- Cushions the lower back of a patient who is strapped into a walking exoskeleton, and bridges the seams between the back pad and the corset's padded sides.
- Datum: the middle of the back, at hip height.
- Behind it: a foam back pad 144 wide and 20 thick, from 70 to 430 up. The seams run along both its edges; those from 150 to 280 up are felt.
- Beside it: the corset's sides. They start at the pad's edges, 16 behind its face, and curve forward; level with the panel they are more than 100 from the middle.
- Patients differ: the back bears over a width of up to 110 mm at 30 up and 155 at the ribs, 250 up.
- It must come off for washing, without tools.
- Skin contact through clothing, sweat, disinfectant.
- 100 a year.

A soft layer over the pad is enough from 70 up, since the pad behind takes the load there. I cut it from 6 mm foam sheet: thin enough not to push the patient forward, and flexible enough to give at its edges, which end well short of the corset's curve. But its lowest 50 mm hang below the pad with nothing firm behind them, and foam alone would bend away there from a back that bears at 30 up. So a 3 mm ABS sheet is glued to the back of the foam, from 25 to 170 up and 5 mm inside the rims. The back presses the sheet's upper 100 mm against the pad, which keeps the 45 mm below from tipping away. Its lower corners are rounded by only 10 and come within 3.5 mm of the rim, which makes it 110 wide at 30 up, as wide as the back bears there. At its top it is just as wide as the pad, so the rims beyond the pad stay soft.

I ask the back pad's designer for a step 3 mm deep across the pad's face, from its foot to 172 up, to take the sheet. Without it the panel would stand 3 mm further forward.

The panel runs from 20 to 305 up. It widens with the back, from 124 mm just above the bottom corners to 172 at 255 up. From about 127 to 290 up it is wider than the 144 mm pad, so it covers the seams where they would be felt. Its rims stand free there and bend with the patient.

The corners are round, 20 at the bottom and 50 at the top, so none can dig in or curl up. Hook tape on the sheet, and a strip of it across the foam near the top, hold the panel to the pad, and it peels off for washing. Foam and sheet are flat blanks that need no forming, and the foam's cutting die is cheap.

The part in CadQuery (millimetres):

```python
"""Lumbar panel. X points rearward, Y to the right and Z up, from the middle of the hip axis, 79 in front of the panel."""

import cadquery as cq

SHEET = 3.04
CLOTH = 2
BACK_FRONT = 110
BACK_PAD_T = 20
LUMBAR_T = 6
LUMBAR_SPAN = (20, 305)
STIFFENER_T, STIFFENER_SPAN = 3, (25, 170)  # ABS sheet, glued to the back of the foam; it needs a step in the back pad
SLIDE_FACE = BACK_FRONT - SHEET
PAD_FRONT = SLIDE_FACE - CLOTH - BACK_PAD_T
SIDE = "YZ"  # sketch in (y, z), heights along x

LUMBAR_FRONT = PAD_FRONT - LUMBAR_T

low, high = LUMBAR_SPAN
panel = (
    cq.Workplane(SIDE)
    .workplane(offset=LUMBAR_FRONT)
    .polyline([(-60, low), (60, low), (92, high), (-92, high)])
    .close()
    .extrude(LUMBAR_T)
    .edges("|X").edges("<Z").fillet(20)
    .edges("|X").edges(">Z").fillet(50)
)

low, high = STIFFENER_SPAN
stiffener = (
    cq.Workplane(SIDE)
    .workplane(offset=LUMBAR_FRONT + LUMBAR_T)
    .polyline([(-55.5, low), (55.5, low), (71.8, high), (-71.8, high)])
    .close()
    .extrude(STIFFENER_T)
    .edges("|X").fillet(10)
)

result = panel.union(stiffener)
```
